- Job: closes one end of a mobile robot's chassis, carries the outer end of an equipment shelf, and holds the removable end cover.
- Datum: top face of the floor plate, on the robot's centre line. Heights go up, distances sideways.
- Floor: 8 mm thick; can take tabs up to 40 mm long, centred 80 either side, in slots that are open at its end edge.
- Shelf: 8 mm thick, 344 wide here, top face at 70. It has two tabs, 40 wide and 5 long, centred 50 either side.
- End cover: lies flat on the outer face. Two M5 screws at height 32, 160 either side, reach 8 mm inward.
- Bumper nuts on the cover's inside: at height 5, at 0 and 140 either side; 8 across, reaching 7 inward. They leave with the cover, straight outward.
- Corner lights leave 352 of width.
- Load: 1,300 N inward at height 5, if the robot pushes against a fixed object.
- Dry indoor use; 100 a year.

The plate has to join two plates squarely and give the cover threads that survive repeated removal. I cut it from 6 mm S235, which welds well and gives an M5 thread seven turns without welded nuts. It is 344 x 70 mm, as wide as the shelf, and stays at least 4 mm clear of the lights on each side.

Two 40 mm tabs, 5 mm deep, drop into the floor. Two notches in the top edge, 40.4 wide and 8 deep, take the shelf's tabs, so the three plates set each other's height and sideways place for welding. The floor's slots are open outward, so a clamp must hold this plate in against the shelf until it is tacked. The shelf's top then lies flush with the plate's.

Three round-topped notches in the lower edge, 14 wide and 14 high, let the bumper's nuts slide out with the cover, with 3 mm to spare at each side. The push at height 5 goes almost straight into the floor plate, so it hardly bends this one. The M5 holes are tapped in a jig after welding, when the plate no longer moves.

The part in build123d (millimetres):

```python
"""End plate. Heights (z) are from the ground, 38 below the floor plate's top face; the outer face lies at x = 0."""

from build123d import *

UNDERSIDE = 30
COVER_SCREW_Z = 70
COVER_SCREW_Y = 160
RAIL_SCREW_Y = (-140, 0, 140)
NUT_NOTCH = 14
FLOOR_T = 8
PLATE_T = 6
FLOOR_TOP = UNDERSIDE + FLOOR_T
END_PLATE_Y = 172
TAB, TAB_DEEP, TAB_PLAY = 40, 5, 0.2  # tabs and slots set the plates for welding
END_TABS = (-80, 80)
SHELF_FRONT_TABS = (-50, 50)
CASTER_H = 100
SHELF_TOP = CASTER_H + FLOOR_T
FROM_LOW = (Align.CENTER, Align.MIN)


def tabs(places, z):
    """Tabs under a plate's edge at that height."""
    with BuildSketch() as row:
        with Locations([(u, z - TAB_DEEP) for u in places]):
            Rectangle(TAB, TAB_DEEP, align=FROM_LOW)
    return row.sketch


def tab_slots(places, wide, turn=0):
    with BuildSketch() as row:
        with Locations(places):
            Rectangle(TAB + 2 * TAB_PLAY, wide, rotation=turn)
    return row.sketch


with BuildPart() as plate:
    with BuildSketch(Plane.YZ):
        with Locations((0, FLOOR_TOP)):
            Rectangle(2 * END_PLATE_Y, SHELF_TOP - FLOOR_TOP, align=FROM_LOW)
        add(tabs(END_TABS, FLOOR_TOP))
        add(tab_slots([(y, SHELF_TOP) for y in SHELF_FRONT_TABS], 2 * FLOOR_T), mode=Mode.SUBTRACT)
        with Locations((COVER_SCREW_Y, COVER_SCREW_Z), (-COVER_SCREW_Y, COVER_SCREW_Z)):
            Circle(5 / 2, mode=Mode.SUBTRACT)
        with Locations([(y, FLOOR_TOP) for y in RAIL_SCREW_Y]):
            SlotOverall(2 * NUT_NOTCH, NUT_NOTCH, rotation=90, mode=Mode.SUBTRACT)  # for the bumper's nuts
    extrude(amount=-PLATE_T)

result = plate.part
```
